- 6,000 a year, one for each motor. It keeps spray and dust out of a connection box whose cover comes off whenever the harness is unplugged.
- Datum: the motor's axis. On the four flats the box's rim is a flat band from 73.3 to 77.2 mm out. The band follows the body round a shallow V recess at each corner.
- Three M8 screws hold the cover, at (69, -36), (-36, -69) and (-22, 70).
- Round each screw a metal pad of 5.2 mm radius, open to the outside, stops the cover 1.0 mm above the rim. The rim widens there to 8 mm from the screw's centre.
- Four guide tabs on the cover enter the box, with their outer faces 73.0 mm from the axis.
- It must survive repeated opening.

With only three screws the clamping is uneven, so the seal has to be soft and the gap fixed by metal. I use 1.5 mm closed-cell nitrile foam, which the pads hold at 1.0 mm. A steel-rule die cuts it as one closed loop.

The loop is 3.6 mm wide along the rim. At each screw it turns inward and passes between the pad and the box's interior, from 5.4 to 8.5 mm from the screw's centre. Of those 3.1 mm, 2.6 mm lie on the rim. The screw holes therefore lie outside the seal, and water that creeps down a thread stays out of the box. A loop outside the screws would need sealed screw heads as well.

The foam is self-adhesive on the face toward the cover, at z = 1.5 in the program, and stays on the cover at each opening. The inner edge clears the guide tabs by 0.3 mm, so they guide the loop into place when it is stuck on. The outer edge stays 0.3 mm inside the rim.

The part in FreeCAD (millimetres):

```python
"""Cover gasket. It passes inside the screws, so that their holes lie outside the seal."""

import FreeCAD as App
import Part
from FreeCAD import Vector
from math import cos, radians, sin, tan

HALF = 77.5
FLAT_HALF = 40
RECESS_SLOPE = 28
CORNER_R = 8
ROOT_R = 4
BISECTOR = (90 - RECESS_SLOPE) / 2  # between a flat's normal and the middle of its rounded edge
QUARTERS = (0, 90, 180, 270)
GASKET = 1.5
STOP_PAD_R = 5.2
COVER_SCREWS = ((69, -36), (-36, -69), (-22, 70))
COVER_NOTCH_ANGLES = (-BISECTOR, 270 - BISECTOR, 90)
COVER_BOSS_R = 8
TAB_INSET = 4.5


def turned(point, angle):
    x, y = point
    return x * cos(radians(angle)) - y * sin(radians(angle)), x * sin(radians(angle)) + y * cos(radians(angle))


def upright_edges(shape):
    return [e for e in shape.Edges if abs(e.CenterOfMass.z - GASKET / 2) < 1e-4]


def body_section(inset=0):
    """The body's outline, moved inward by the inset, as a slab of the gasket's thickness."""
    half = HALF - inset
    flat_half = FLAT_HALF - inset * tan(radians(BISECTOR))
    slope = tan(radians(RECESS_SLOPE))
    root = flat_half + (half - flat_half) * slope / (1 + slope)
    corners = [turned(p, a) for a in QUARTERS for p in ((half, -flat_half), (half, flat_half), (root, root))]
    points = [Vector(x, y, 0) for x, y in corners]
    section = Part.Face(Part.makePolygon(points + points[:1])).extrude(Vector(0, 0, GASKET))
    roots = [e for e in upright_edges(section) if abs(abs(e.CenterOfMass.x) - abs(e.CenterOfMass.y)) < 1]
    section = section.makeFillet(ROOT_R + inset, roots)
    outer = [e for e in upright_edges(section) if max(abs(e.CenterOfMass.x), abs(e.CenterOfMass.y)) > half - 0.1]
    return section.makeFillet(CORNER_R - inset, outer)


def boss_sections(centres, angles, radius):
    """Bosses that run out square into the body's wall."""
    return [notch_section(centre, radius, angle, BISECTOR if angle % 90 else 0) for centre, angle in zip(centres, angles)]


def room_section(inset, centres, angles, boss_r):
    """The room inside the body's wall, less its bosses."""
    room = body_section(inset).cut(boss_sections(centres, angles, boss_r))
    # the sharp corners, where the sides of the bosses meet the wall
    sharp = [
        e for e in upright_edges(room)
        if any(boss_r + 0.1 < e.CenterOfMass.distanceToPoint(Vector(x, y, GASKET / 2)) < boss_r + 2 for x, y in centres)
    ]
    return room.makeFillet(2, sharp)


def notch_section(centre, radius, angle, flare=0):
    """A round that runs outward at that angle, and widens by the flare on each side."""
    c, s = cos(radians(flare)), sin(radians(flare))
    start = Vector(-radius * s, radius * c, 0)
    end = Vector(-radius * s, -radius * c, 0)
    start_out = start + Vector(25 * c, 25 * s, 0)
    end_out = end + Vector(25 * c, -25 * s, 0)
    notch = Part.Wire([
        Part.Arc(start, Vector(-radius, 0, 0), end).toShape(),
        Part.LineSegment(end, end_out).toShape(),
        Part.LineSegment(end_out, start_out).toShape(),
        Part.LineSegment(start_out, start).toShape(),
    ])
    solid = Part.Face(notch).extrude(Vector(0, 0, GASKET))
    solid.Placement = App.Placement(Vector(centre[0], centre[1], 0), App.Rotation(Vector(0, 0, 1), angle))
    return solid


def housing_room(boss_r=COVER_BOSS_R):
    return room_section(TAB_INSET - 0.3, COVER_SCREWS, COVER_NOTCH_ANGLES, boss_r)


def gasket_bed(inset, pad_r):
    """The housing's rear face, less the pads under the cover screws."""
    return body_section(inset).cut(boss_sections(COVER_SCREWS, COVER_NOTCH_ANGLES, pad_r))


gasket = gasket_bed(0.6, STOP_PAD_R + 0.2).cut(housing_room(COVER_BOSS_R + 0.5))

result = gasket
Part.show(result)
```
